Under a microscope's stage, this part holds the condenser and lets the user centre it on the optical axis, by at least 0.5 mm each way.

All places are from that axis. The condenser offers a cylinder 45 mm across and 9 mm high above a 63 mm shoulder. The shoulder is level with the top of a lifting carrier, which is 48 mm wide and begins 36 mm behind the axis. In the carrier's top are M3 threads 43 mm back, at 16 mm right and 2 mm left. An M4 stop rod rises from it 43 mm back and 16 mm left, and must pass through.

A fixed bracket stands 51 mm back, and the carrier slides up and down along it. The stage comes down to 10.2 mm above the carrier's top. Its vernier hangs 4 mm lower, from 28.3 mm right of the axis outward and from 9 to 21 mm in front of it. Students who force the iris lever twist the condenser with 0.1 N m. Expect 70% ethanol and spilt water. We need 3,000 a year.

The ring has to hold a 45 mm cylinder firmly and yet let it move sideways. Its bore is 46.5 mm, which gives 0.75 mm each way, and three M3 set screws both centre and clamp the condenser. Against 0.1 N m they need 100 / 22.5 = 4.4 N of friction in all.

It is one flat shape, so it is milled from aluminium plate in two set-ups, tapped and anodised. The thickness of 9 mm uses the cylinder's full height and stays 1.2 mm below the stage. The vernier's nearest corner is 29.7 mm from the axis, so the ring, with its radius of 28.5 mm, passes it by 1.2 mm. The wall of 5.25 mm gives the set screws about ten turns of thread.

One set screw is at the front. The other two are 65 degrees either side of the rear. At 60 degrees they would come out in the 8 mm fillets between the ring and its tongue.

The tongue is as wide as the carrier and ends 0.5 mm short of the bracket. Two countersunk M3 screws hold it, and a 4.5 mm hole lets the stop rod through.

The model, in CadQuery:

```python
"""Condenser ring. z is the optical axis, x runs to the back and y to the left; the carrier's top is at z = 153.5."""

from math import cos, radians, sin
import cadquery as cq

CLEAR = {2: 2.4, 2.5: 2.9, 3: 3.4, 4: 4.5, 5: 5.5}


def polar(r, angle):
    return r * cos(radians(angle)), r * sin(radians(angle))


ROD_AT = (43, 16)
BRACKET_X = 51
RING_Z = (153.5, 162.5)
RING_R = 28.5
RING_BORE = 46.5
CARRIER_Y = 24
RING_HOLES = [(43, y) for y in (-16, 2)]
RING_SINK = 6.8  # for ISO 10642 M3 screws
RING_CLAMPS = (180, 65, -65)  # they centre and hold the condenser

height = RING_Z[1] - RING_Z[0]

carrier = (
    cq.Workplane("XY", origin=(0, 0, RING_Z[0]))
    .box(BRACKET_X - 0.5, 2 * CARRIER_Y, height, centered=(False, True, False))
    .edges("|Z").edges(">X").fillet(2)
)

ring = (
    cq.Workplane("XY", origin=(0, 0, RING_Z[0]))
    .circle(RING_R)
    .extrude(height)
    .union(carrier)
    .edges("|Z").edges("<X").fillet(8)
    .faces(">Z").workplane(origin=(0, 0, RING_Z[1]))
    .hole(RING_BORE)
    .pushPoints(RING_HOLES)
    .cskHole(CLEAR[3], RING_SINK, 90)
    .pushPoints([ROD_AT])
    .hole(CLEAR[4])
)

# M3 clamping screws, radially from the outside to the bore
clamps = cq.Workplane("XY")
for a in RING_CLAMPS:
    plane = cq.Plane(
        origin=(*polar(RING_R + 1, a), 158),
        xDir=(*polar(1, a + 90), 0),
        normal=(*polar(-1, a), 0),
    )
    clamps.add(cq.Workplane(plane).circle(3 / 2).extrude(RING_R - RING_BORE / 2 + 1))

result = ring.cut(clamps)
```
